- Turns three belt drums of a hoist together. Datum: x = 0 midway between the two side plates.
- Bearings: 20 mm bore, 12 mm wide, inner rings from x = ±111 to ±123.
- Drums: 24 mm bore, centred at x = −96, 0 and 96, with keys 8 × 7 × 20 mm. The middle drum must sit half a turn from the others.
- A slip ring with a 24 mm bore sits at x = −62 to −20.
- Gearbox: hollow output of 20 mm bore from x = 123 to 191, with a key 6 × 6 × 20 mm at x = 158.5. A washer seated at x = 186 has to be drawn inward by an M5 screw.
- Peak torque 39 N m; peak belt pull 740 N on the middle drum, with the belts paid out.
- Cleanroom; 300 a year.

Everything between the bearings has a 24 mm bore, so the middle of the shaft is one plain diameter and drums and slip ring slide on from the ends. At x = ±111 it steps down to 20 mm, and the steps locate the bearings. The inner ring is pressed onto the full 20 mm, but the gearbox's 20 mm bore has to slide on and would bind on that size. So from x = 122.5 outward, which is 0.5 mm inside the ring's outer face, the long end is turned to 19.98 mm, measured over the nickel.

I turn it from C45 bar and nickel-plate it. Peak torque acts in the 20 mm end, weakened by a keyseat 3.5 mm deep: 16 × 39,000/(π × 16.5³) = 44 MPa. In the middle, the belt bends it with 740 × 234/4 = 43 N m. On the 20 mm left under the keyseat that is 55 MPa.

The three drum keyseats are milled in line, the middle one on the opposite side, which sets its half turn. The long end stops at x = 185, 1 mm short of the washer's seat, so the M5 screw clamps the gearbox's output against the bearing and not the washer against the shaft.

The model, in build123d:

```python
"""Drum shaft. It lies along Z: the brief's x is z here."""

from math import atan2, copysign, degrees, hypot
from build123d import *

def heading(start, end):
    return degrees(atan2(end[1] - start[1], end[0] - start[0]))


FIT = 0.02  # off a shaft that slips into its bore, or off a hole that grips a dowel
PITCH = {3: 0.5, 4: 0.7, 5: 0.8, 6: 1}
KEY_L, KEYS = 20, {20: (6, 6, 3.5, 2.8), 24: (8, 7, 4, 3.3)}  # DIN 6885 A, by the shaft: width, height, depth in shaft and in hub
GEARBOX_HALF = 32.5
AXLE_D = 24
JOURNAL_D = 20
CHEEK_X = 111
CHEEK_T = 15
BELT_X, BELT_NEAR, BELT_FAR = 96, -130, 76
BELTS = [(-BELT_X, BELT_NEAR), (BELT_X, BELT_NEAR), (0, BELT_FAR)]
UP = (0, 0, 1)
FAR = (0, 1, 0)
AHEAD = (1, 0, 0)
ADD, CUT, CENTRE = Mode.ADD, Mode.SUBTRACT, [(0, 0)]


def outline(points):
    """A polygon; a third number rounds that corner."""
    with BuildSketch() as sketch:
        Polygon(*[p[:2] for p in points], align=None)
        for u, v, radius in (p for p in points if len(p) > 2 and p[2]):
            fillet(min(sketch.vertices(), key=lambda c: hypot(c.X - u, c.Y - v)), radius)
    return sketch.sketch


def discs(diameter, points):
    with BuildSketch() as sketch:
        with Locations(*points):
            Circle(diameter / 2)
    return sketch.sketch


def slot(start, end, width):
    with BuildSketch() as sketch:
        with Locations(((start[0] + end[0]) / 2, (start[1] + end[1]) / 2)):
            SlotCenterToCenter(hypot(end[0] - start[0], end[1] - start[1]), width, rotation=heading(start, end))
    return sketch.sketch


def across(axis, at):
    return {"X": Plane.YZ.offset(at), "Y": Plane.XZ.offset(-at), "Z": Plane.XY.offset(at)}[axis]


def pad(sketch, start, end, axis="Z", mode=ADD):
    """Extrudes a sketch between two places on an axis."""
    extrude(across(axis, min(start, end)) * sketch, abs(end - start), dir={"X": AHEAD, "Y": FAR, "Z": UP}[axis], mode=mode)


def pocket(sketch, start, end, axis="Z"):
    pad(sketch, start, end, axis, CUT)


def drill(diameter, start, end, points=CENTRE, axis="Z"):
    pocket(discs(diameter, points), start, end, axis)


def tap(size, face, bottom, points=CENTRE, axis="Z"):
    """Blind threads; the core hole runs three pitches deeper."""
    drill(size, face, bottom, points, axis)
    drill(size - PITCH[size], face, bottom + copysign(3 * PITCH[size], bottom - face), points, axis)


def turned(profile, mode=ADD):
    """Revolves a profile of (radius, z) about Z."""
    revolve(Plane.XZ * outline(profile), Axis.Z, mode=mode)


def shaft(steps, start, lead_in=0.5):
    """A stepped shaft along Z from (diameter, where it ends), with chamfered ends."""
    profile, z = [], start
    for diameter, end in steps:
        profile += [(diameter / 2, z), (diameter / 2, end)]
        z = end
    first, last = profile[0][0], profile[-1][0]
    turned([(0, start), (first - lead_in, start), (first, start + lead_in), *profile[1:-1], (last, z - lead_in), (last - lead_in, z), (0, z)])


def keyseat(diameter, z, side=1):
    width, _, depth, _ = KEYS[diameter]
    reach = (KEY_L - width) / 2
    pocket(slot((0, z - reach), (0, z + reach), width), side * (diameter / 2 - depth), side * diameter, "X")


gearbox = CHEEK_X + CHEEK_T + GEARBOX_HALF
end = gearbox + GEARBOX_HALF - 6
press_end = CHEEK_X + 12 - 0.5  # just inside the bearing's outer face; the gearbox slides on beyond it
with BuildPart() as part:
    shaft([(JOURNAL_D, -CHEEK_X), (AXLE_D - FIT, CHEEK_X), (JOURNAL_D, press_end), (JOURNAL_D - FIT, end)], -CHEEK_X - 13, 1)
    tap(5, end, end - 14)
    keyseat(JOURNAL_D, gearbox)
    for x, y in BELTS:  # the far belt leaves its drum half a turn from the others, and so does its key
        keyseat(AXLE_D, x, -copysign(1, y))

result = part.part
```
